- Spreads a pool cleaner's suction over the floor, to hold down a light head that is jolted six times a second with 42 N of lift.
- Runs freely round a footpad. From the floor up, mm: a lip 127 across ending at z 9, a track 118 across up to z 14.2, then a flange 136 across.
- Fitted and pulled off over the lower lip by hand.
- Four fins above its front, 96 from the centre and 30 above the floor, stop it folding up.
- Must ride over drain covers 10 high, and follow uneven floors.
- The head draws 4 to 6 m³/h from under it, and must still get water if the rim seals.
- Must stay inside a circle of 500.
- Chlorinated water, sun. One per cleaner: 20,000 a year.

It must flex over the floor and stretch over a lip, so it is TPU with a web only 2.6 mm thick. The inner rim is 4.2 mm thick round a 119 mm hole, which leaves 0.5 mm a side and 1 mm of height in the track.

From the hub the web slopes down to the floor, then curls up into seven lobes at 220 mm radius. Their undersides end 14 mm up, above a 10 mm drain cover. The scallops between them reach in to 184 mm and stay within 2 mm of the floor, so a cover met there is the harder case. One long and two short ribs stiffen each lobe.

Eighty-four ribs, 1 mm high, keep a film of water underneath. Fourteen slots of 18 x 7 mm leave about 1,300 mm² open, so a sealed rim can't starve the head.

It is injection moulded from a film gate round the hole, so that the melt runs evenly outward; the gate is then cut out.

The model, in CadQuery:

```python
"""Disc."""

import math
import cadquery as cq

LOBES = 7
DISC_R, DISC_HOLE_R, WEB = 220, 59.5, 2.6
SCALLOP_R, SCALLOP_AT, LOBE_CORNER = 62, 246, 24
RIM_Z, RIM_BEVEL = 14, 20
HUB_Z, HUB_T, HUB_R, HUB_STEP_R = 9.1, 4.2, 73, 80
HUB_LAND = 1.6  # the hole's straight part, which runs in the footpad's track
CURL_AT, CURL_R, CURL_ANGLE = 193, 35, 68
SLOT_AT, SLOT_L, SLOT_W = 92, 18, 7
FLUTE_W, FLUTE_GAP = 6, 2
FLUTE_TOP = [(117, 8.7), (123, 13), (200, 14), (217, 15.5)]
SIDE_RIB_ANGLE, SIDE_RIB_W = 8.5, 3
SIDE_RIB_TOP = [(129, 7.4), (200, 10.5), (214, 12.5)]
SOLE_RIBS, SOLE_RIB_W, SOLE_RIB_H, SOLE_RIB_FROM = 84, 1.6, 1, 70


def disc_line(lift, angle=CURL_ANGLE):
    """The disc's underside, lifted by so much: it sags from the hub to the floor, then curls up to that angle."""
    sag = math.atan2(HUB_Z - SOLE_RIB_H, CURL_AT - HUB_STEP_R)
    curl = [(CURL_AT + (CURL_R - lift) * math.sin(a), SOLE_RIB_H + CURL_R - (CURL_R - lift) * math.cos(a))
            for a in (-sag, math.radians(angle / 2), math.radians(angle))]
    return [(HUB_STEP_R, HUB_Z + lift), *curl]


def disc_rib(top, width, lift):
    """A drafted rib along x, from the line that lies lift above the disc's underside up to the points of top."""
    hub_end, *curl = disc_line(lift, 80)
    height = top[-1][1] + 1
    top_width = width - 2 * height * math.tan(math.radians(4 * width / FLUTE_W))
    side = (
        cq.Workplane("XZ")
        .polyline([(top[0][0] - 3, 0), (DISC_R + 5, 0), (DISC_R + 5, top[-1][1]), *reversed(top)])
        .close()
        .extrude(width, both=True)
    )
    above = (
        cq.Workplane("XZ")
        .moveTo(*hub_end)
        .lineTo(*curl[0])
        .threePointArc(curl[1], curl[2])
        .lineTo(HUB_STEP_R, CURL_R)
        .close()
        .extrude(width, both=True)
    )
    return (
        cq.Workplane("YZ")
        .polyline([(-width / 2, 0), (width / 2, 0), (top_width / 2, height), (-top_width / 2, height)])
        .close()
        .extrude(DISC_R + 5)
        .intersect(side)
        .intersect(above)
    )


def flute_hollow():
    """The groove under a lobe's long rib."""
    return disc_rib([(FLUTE_TOP[0][0] + 5, FLUTE_TOP[0][1] - 2), (FLUTE_TOP[1][0] + 3, FLUTE_TOP[1][1] - 2.2),
                     (FLUTE_TOP[2][0], FLUTE_TOP[2][1] - 2), (FLUTE_TOP[3][0] + 1, FLUTE_TOP[3][1] - 2)], FLUTE_GAP + 0.4, -0.9)


def around(body, count, start=0):
    """Copies of the body, evenly spaced about the disc's axis."""
    shape = body.val()
    return cq.Workplane("XY").polarArray(0, start, 360, count).eachpoint(lambda loc: shape.moved(loc))


under, top = disc_line(0), disc_line(WEB)
hub = [(HUB_STEP_R - 1, HUB_Z + WEB + 0.8), (HUB_R + 1, HUB_Z + WEB + 1),
       (HUB_R, HUB_Z + HUB_T), (DISC_HOLE_R + 1, HUB_Z + HUB_T), (DISC_HOLE_R, HUB_Z + HUB_T - 1),
       (DISC_HOLE_R, HUB_Z + HUB_T - 1 - HUB_LAND), (DISC_HOLE_R + 0.2, HUB_Z)]
disc = (
    cq.Workplane("XZ")
    .moveTo(*under[0])
    .lineTo(*under[1])
    .threePointArc(under[2], under[3])
    .lineTo(*top[3])
    .threePointArc(top[2], top[1])
    .lineTo(*top[0])
    .polyline(hub, includeCurrent=True)
    .close()
    .revolve(360, (0, 0), (0, 1))
)

side_rib = disc_rib(SIDE_RIB_TOP, SIDE_RIB_W, WEB / 2)
slots = (
    cq.Workplane("XY")
    .polarArray(SLOT_AT, 0, 360, 2 * LOBES)
    .slot2D(SLOT_L, SLOT_W, 90)
    .extrude(RIM_Z)
)
disc = (
    disc.union(around(disc_rib(FLUTE_TOP, FLUTE_W, WEB / 2), LOBES))
    .union(around(side_rib, LOBES, -SIDE_RIB_ANGLE))
    .union(around(side_rib, LOBES, SIDE_RIB_ANGLE))
    .cut(around(flute_hollow(), LOBES))
    .cut(slots)
)

# keeps a film of water under the disc; two of them bridge each slot
sole_rib = (
    cq.Workplane("XZ")
    .polyline([(SOLE_RIB_FROM, HUB_Z + 0.5), (HUB_STEP_R - 4, HUB_Z - SOLE_RIB_H + 0.2), (CURL_AT - 2, 0),
               (CURL_AT + 3, SOLE_RIB_H + 0.8), (HUB_STEP_R, HUB_Z + 0.8)])
    .close()
    .extrude(SOLE_RIB_W / 2, both=True)
)
disc = disc.union(around(sole_rib, SOLE_RIBS, 180 / SOLE_RIBS))

plan = (
    cq.Sketch()
    .push([cq.Location(cq.Vector(0, 0, 0), cq.Vector(0, 0, 1), 180 / LOBES)])  # the circle's seam falls in a scallop
    .circle(DISC_R + RIM_Z * math.tan(math.radians(RIM_BEVEL)))
    .reset()
    .parray(SCALLOP_AT, 180 / LOBES, 360, LOBES)
    .circle(SCALLOP_R, mode="s")
    .reset()
    .vertices()
    .fillet(LOBE_CORNER)
    .reset()
)
disc = disc.intersect(cq.Workplane("XY").placeSketch(plan).extrude(2 * RIM_Z, taper=RIM_BEVEL))

result = disc
```
